2,400 of these a year: the core of a massage roller, which turns freely on a fixed screw and carries a rubber tyre.

Datum is the face of the steel arm that the roller stands on. A hardened shoulder screw is fixed in it: shoulder 8 mm across and 20 mm long, then a head 13 mm across and 5.5 high.

The tyre is 24 mm wide and ends 26 mm from the arm. Its bore is 38.8 mm, to be stretched by about a millimetre. In the middle of its width an inner rib, 4.8 mm wide and 2 mm high, keeps it from creeping off.

A canvas sheet lies over the rollers, so the screw's head must not stand out. Each roller carries 37 N, or 375 N if someone kneels on it, and rolls at 60 mm/s. Nobody will ever grease it.

Slow turning, a light load and no grease point to a plain bearing, so the core is its own bush: acetal on the hardened shoulder. Kneeling gives 375 / (8 × 19.6) = 2.4 MPa, normal use a tenth of that. The wall is 16 mm thick, too much to mould without sinks, so it is turned from bar.

The bore is 8.2 mm and 19.6 mm long under the screw's head, which leaves 0.4 mm of end play on the 20 mm shoulder. A 15 mm counterbore sinks the head 0.5 mm below the face.

Outside, the core is 40 mm across, which stretches the tyre by 1.2 mm. A groove 5 mm wide and 2 mm deep takes the rib. The edge next to the arm is chamfered.

A 16 mm boss, 1 mm high, is all that touches the arm. It keeps the rim from rubbing.

The part in FreeCAD (millimetres):

```python
"""Roller core."""

import FreeCAD as App
import Part
from FreeCAD import Vector

ROLLER_L = 26
CORE_D = 40


def turned(profile):
    """A round piece, from the (diameter, z) corners of its half section."""
    points = [Vector(d / 2, 0, z) for d, z in profile]
    half = Part.Face(Part.makePolygon(points + [points[0]]))
    return half.revolve(Vector(0, 0, 0), Vector(0, 0, 1), 360)


def groove(z, width, root, outside):
    return turned([(root, z), (outside + 2, z), (outside + 2, z + width), (root, z + width)])


SHOULDER = (8, 20, 6, 11, 13, 5.5)  # ISO 7379: shoulder and its length, thread and its length, head and its height
CORE_PROFILE = [(SHOULDER[0] + 1.2, 0), (16, 0), (16, 1), (CORE_D - 2, 1), (CORE_D, 2), (CORE_D, ROLLER_L), (SHOULDER[4] + 2, ROLLER_L), (SHOULDER[4] + 2, SHOULDER[1] - 0.4), (SHOULDER[0] + 0.2, SHOULDER[1] - 0.4), (SHOULDER[0] + 0.2, 0.5)]
TYRE_W = ROLLER_L - 2
CORE_GROOVE = (ROLLER_L - TYRE_W / 2 - 2.5, 5, CORE_D - 4, CORE_D)  # the tyre's rib lies in it

core = turned(CORE_PROFILE).cut(groove(*CORE_GROOVE))

result = core
Part.show(result)
```
